Small PA6 holders stand on the cloth of a therapy glove, and this part secures each from the skin side against a pull of 12 N away from the hand. From the centre of the holder's foot, the cloth has 4.5 mm holes at 3.75 mm to either side; behind them the foot has holes with a 3.6 mm mouth, 1.2 mm deep, then about 3.2 mm wide down to 6 mm. The cloth is 2 or 3 mm thick and should be gripped at 1.5 mm, a foam strip 14 mm wide will cover the part toward the skin, and the cloth must stay free to flex and stretch between holders about 16 mm apart; 560,000 a year are needed.

With 560,000 a year to join, the part has to locate itself and close in one quick step. It is a plate with two stepped posts, injection moulded in PA6 so that it welds ultrasonically to the holder.

Each post starts as a 4.5 mm shoulder, 1.5 mm high, which fills the hole in the cloth and stops the weld. The cloth is gripped at the same height every time. Above it stands a 3.5 mm pin, 2.8 mm long. The foot's mouth guides it for 1.2 mm, and the next 1.3 mm, up to its chamfered end, melts into the tight land. Two joints give about 27 mm² in shear, so 12 N means 0.44 MPa.

The plate is 13.5 mm across the finger, to stay under the foam. It is only 6.5 mm along it, which leaves over 9 mm of free cloth to the next one. It is 1.2 mm thick, with a flat underside for the welding horn and edges rounded at 0.6 mm toward the skin. Holes of 1.8 mm core out the shoulders against sink marks.

CAD program (CadQuery, mm):

```python
"""Clip backer."""

import math
import cadquery as cq

pin_d = 3.5
pin_pitch = 7.5
pin_l = 2.8
pin_draft = 0.6
pin_lead = 0.3
post_d, post_core_d = 4.5, 1.8  # the shoulder under a pin, on which the weld stops
cloth_pinched = 1.5  # that shoulder's height: what is left of the cloth between a holder's foot and its backer
backer_l, backer_draft, backer_edge_r = 13.5, 3, 0.6
clip_backer = (6.5, 1.2, 3)
pin_places = [(-pin_pitch / 2, 0), (pin_pitch / 2, 0)]


def pin_r(height):
    return pin_d / 2 - height * math.tan(math.radians(pin_draft))


def post_cores(thickness):
    """Hollow out a backer's shoulders from below."""
    core = cq.Solid.makeCone(post_core_d / 2 + 0.1, post_core_d / 2, thickness + cloth_pinched)
    return (
        cq.Workplane("XY", origin=(0, 0, -thickness))
        .pushPoints(pin_places)
        .eachpoint(lambda loc: core.moved(loc))
    )


def backer_plate(length, thickness, corner_r):
    """Its shoulders pass through the cloth and its pins into a holder's foot. The horn bears on its flat underside, under 6 from the weld."""
    outline = cq.Sketch().rect(backer_l, length).vertices().fillet(corner_r)
    plate = (
        cq.Workplane("XY")
        .placeSketch(outline)
        .extrude(-thickness, taper=backer_draft)
        .faces("<Z")
        .edges()
        .fillet(backer_edge_r)
    )
    pin = (
        cq.Workplane("XZ")
        .polyline(
            [
                (0, 0),
                (post_d / 2, 0),
                (post_d / 2 - 0.03, cloth_pinched),
                (pin_r(0), cloth_pinched),
                (pin_r(pin_l), cloth_pinched + pin_l),
                (0, cloth_pinched + pin_l),
            ]
        )
        .close()
        .revolve(360, (0, 0, 0), (0, 1, 0))
        .faces(">Z")
        .edges()
        .chamfer(pin_lead)
    )
    backer = plate
    for x, y in pin_places:
        backer = backer.union(pin.translate((x, y, 0)))
    return backer.cut(post_cores(thickness))


result = backer_plate(*clip_backer)
```
